Bypass pruning shears need a fixed counter blade that cradles a live stem of up to 20 mm while the moving blade passes it. The datum is the pivot axis in the rubbing plane, x toward the handles and y toward the palm. The blade's edge, shut, is an arc of 48 mm radius about (-25.5, 36.5), with its tip at x = -59. A pivot bolt with a 6.2 mm square, corners 1.2 mm in radius, must not turn in this part, and a plate and nut bear on its outer face. Two screws with 5.46 mm shanks, 20 and 32.5 mm from the pivot on a line at 41°, tie it to the palm handle, whose pocket has a 6.2 mm end radius about the outer one. A stem pushes with 1,200 N at 25 mm or 750 N at 40 mm, and each screw with 2 kN. Wet outdoor work, 50,000 a year.

The stem must not slide outward, so the edge is hollow: an arc of 40.7 mm radius about (-33, 35) that runs into a rounded throat. The moving edge ends up well past it when shut.

I use tool steel O1 at 54 to 55 HRC, blanked and ground to 5 mm. Each 2 kN screw then bears with only 2,000 / (5.46 × 5) = 73 MPa. The holes are reamed to 5.5 mm, and the tang's end radius of 5.7 mm leaves the pocket's wall free. The square is broached to 6.3 mm.

Two flat faces would let the edges part under a stem. From x = -10 the rubbing face therefore leans 0.16° into the blade, which is 49 × tan 0.16° = 0.14 mm at the blade's tip, and the edges press where they cross.

The edge keeps a 2.2 mm land before its bevel. Toward the tip the outer face falls away at 9°, so the hook slips between close twigs.

The model, in OpenSCAD:

```openscad
// Hook.

$fn = 96;
fine = 360;  // for the large radii
spline_steps = 24;  // per span
eps = 1;

hook_t = 5;
hook_centre = [-33, 35];
hook_r = 40.7;
hook_tip = 224;  // where the edge begins and ends on its arc
hook_throat = 287;
tip_r = 0.6;
throat_r = 14;
throat_arc = 45;
hook_bevel = 60;
hook_land = 2.2;
set_from = -10;  // the set: from here the rubbing face leans into the blade and springs it aside where the edges cross
set_angle = 0.16;
runout_r = 10;
runout_arc = 75;
taper_from = -46;  // the face falls toward the tip
taper_angle = 9;
hub_r = 14;
hub_ends = [-90, -5];
hook_back = [[-7.4, -14.3], [-18, -16.1], [-28, -17], [-37, -16.1], [-46.5, -12.8], [-53, -8.3], [-58.4, -2]];
hook_brow = [[-8.7, 9.6], [-2.8, 13.9], [4, 16.1]];
tang_angle = 41;
tang_r = 5.7;
tang_sides = [-44, 120];  // its sides leave the round end at these angles
segment_reach = 20;
tang_reach = 32.5;
segment_at = polar(segment_reach, tang_angle);
tang_at = polar(tang_reach, tang_angle);
screw_hole = 5.5;
square = 6.2;
square_r = 1.2;
square_play = 0.1;

function polar(radius, angle, centre = [0, 0]) = centre + radius * [cos(angle), sin(angle)];

// The points of an arc, without its end, where the next piece begins.
function arc(centre, radius, start, end) =
    let (n = ceil(abs(end - start) * fine / 360))
    [for (i = [0 : n - 1]) polar(radius, start + (end - start) * i / n, centre)];

// Splines: cubic spans [start, end, start slope, end slope], smooth in curvature, with given end tangents.
function extent(v) = abs(v.x) + abs(v.y);

function chord_length(p, i = 1) = i == len(p) ? 0 : norm(p[i] - p[i - 1]) + chord_length(p, i + 1);

// The slope, at length t, of the parabola through the first three points, or of the line through two.
function lead_slope(p, t) =
    let (h = norm(p[1] - p[0]), d = (p[1] - p[0]) / h)
    len(p) == 2 ? d :
    let (k = norm(p[2] - p[1]), e = (p[2] - p[1]) / k)
    d + (2 * t - h) * (e - d) / (h + k);

// The tangent at length t, made as long as the lead's slope there.
function end_slope(tangent, p, t) = tangent * extent(lead_slope(p, t)) / extent(tangent);

// The slopes at all points; the slope before point i is a - b * (slope at i).
function slopes(p, last, a, b = 0, i = 1) =
    i == len(p) - 1 ? [a - b * last, last] :
    let (
        h = norm(p[i] - p[i - 1]),
        k = norm(p[i + 1] - p[i]),
        r = 3 * (k / h * (p[i] - p[i - 1]) + h / k * (p[i + 1] - p[i])),
        q = 2 * (h + k) - k * b,
        rest = slopes(p, last, (r - k * a) / q, h / q, i + 1)
    )
    concat([a - b * rest[0]], rest);

function spline_spans(p, tangents) =
    let (
        first = end_slope(tangents[0], p, 0),
        last = end_slope(tangents[1], p, chord_length(p)),
        m = slopes(p, last, first)
    )
    [for (i = [0 : len(p) - 2]) let (h = norm(p[i + 1] - p[i])) [p[i], p[i + 1], h * m[i], h * m[i + 1]]];

function position_at(s, u) =
    (1 + 2 * u) * pow(1 - u, 2) * s[0] + u * u * (3 - 2 * u) * s[1]
    + u * pow(1 - u, 2) * s[2] - u * u * (1 - u) * s[3];

function tangent_at(s, u) =
    let (t = 6 * u * (1 - u) * (s[1] - s[0]) + (1 - u) * (1 - 3 * u) * s[2] + u * (3 * u - 2) * s[3])
    t / norm(t);

// The points of a span up to u, without its end.
function span_points(s, u = 1) = [for (i = [0 : spline_steps - 1]) position_at(s, u * i / spline_steps)];

function spline(p, tangents) = [for (s = spline_spans(p, tangents)) each span_points(s)];

// the round's centre lies tip_r inside both the back and the edge
function tip_centre(s, u) = let (t = tangent_at(s, u)) position_at(s, u) + tip_r * [t.y, -t.x];

function tip_start(s, low = 0, high = 1, n = 40) =
    let (at = (low + high) / 2)
    n == 0 ? at :
    norm(tip_centre(s, at) - hook_centre) > hook_r + tip_r
        ? tip_start(s, at, high, n - 1)
        : tip_start(s, low, at, n - 1);

module hook_outline() {
    // The hook's back up to the round of the tip, and the angle where the edge leaves that round.
    back = spline_spans(
        concat([polar(hub_r, hub_ends[0])], hook_back, [polar(hook_r, hook_tip, hook_centre)]),
        [[-1, 0], polar(1, 105)]
    );
    last = len(back) - 1;
    at = tip_start(back[last]);
    tip_at = tip_centre(back[last], at);
    tip_tangent = tangent_at(back[last], at);
    from_hook = tip_at - hook_centre;
    edge_start = atan2(from_hook.y, from_hook.x) + 360;

    throat_centre = polar(hook_r - throat_r, hook_throat, hook_centre);
    throat_end = hook_throat + throat_arc;
    side_start = polar(tang_r, tang_sides[0], tang_at);
    flank_start = polar(tang_r, tang_sides[1], tang_at);
    flank = polar(13, tang_sides[1] + 90, flank_start);
    side = polar(16, tang_sides[0] - 90, side_start);

    polygon(concat(
        [for (i = [0 : last - 1]) each span_points(back[i])],
        span_points(back[last], at),
        arc(tip_at, tip_r, atan2(tip_tangent.y, tip_tangent.x) + 90, edge_start - 180),
        arc(hook_centre, hook_r, edge_start, hook_throat),
        arc(throat_centre, throat_r, hook_throat, throat_end),
        spline(
            concat([polar(throat_r, throat_end, throat_centre)], hook_brow, [flank]),
            [polar(1, throat_end + 90), polar(1, tang_sides[1] - 90)]
        ),
        [flank],
        arc(tang_at, tang_r, tang_sides[1], tang_sides[0]),
        [side_start],
        spline(
            [side, polar(hub_r, hub_ends[1])],
            [polar(1, tang_sides[0] - 90), polar(1, hub_ends[1] - 90)]
        ),
        arc([0, 0], hub_r, hub_ends[1], hub_ends[0])
    ));
}

module square_hole() {
    offset(r = square_r)
        square(square + square_play - 2 * square_r, center = true);
}

// An upright profile in x and z, drawn out along y.
module across() {
    rotate([90, 0, 0])
        linear_extrude(80, center = true)
            children();
}

// the rubbing face, with its set
module rubbing_face() {
    across()
        polygon([[40, 0], [set_from, 0], polar(60, 180 + set_angle, [set_from, 0]), [-70, -2], [40, -2]]);
}

// the bevel
module bevel_arc(centre, radius, start, end) {
    run = 1 / tan(hook_bevel);
    translate([centre.x, centre.y, 0])
        rotate(start)
            rotate_extrude(angle = end - start, $fn = fine)
                polygon([
                    [radius - run, hook_land - 1],
                    [radius + run * hook_t, hook_land + hook_t],
                    [radius - run, hook_land + hook_t]
                ]);
}

// From beyond the tip to its run-out in the throat.
module bevel() {
    runout_centre = polar(hook_r - runout_r, hook_throat, hook_centre);
    overlap = 5;  // the run-out starts inside the sweep of the edge
    bevel_arc(hook_centre, hook_r, hook_tip - 5, hook_throat);
    bevel_arc(runout_centre, runout_r, hook_throat - overlap, hook_throat + runout_arc);
}

module taper() {
    across()
        polygon([
            [taper_from, hook_t],
            polar(30, 180 + taper_angle, [taper_from, hook_t]),
            [taper_from - 30, hook_t + 1],
            [taper_from, hook_t + 1]
        ]);
}

module hook() {
    difference() {
        translate([0, 0, -1])
            linear_extrude(hook_t + 1)
                hook_outline();
        translate([0, 0, -2])
            linear_extrude(hook_t + 3)
                square_hole();
        rubbing_face();
        bevel();
        taper();
        for (at = [segment_at, tang_at])
            translate([at.x, at.y, -1 - eps])
                cylinder(d = screw_hole, h = hook_t + 1 + 2 * eps);
    }
}

hook();
```
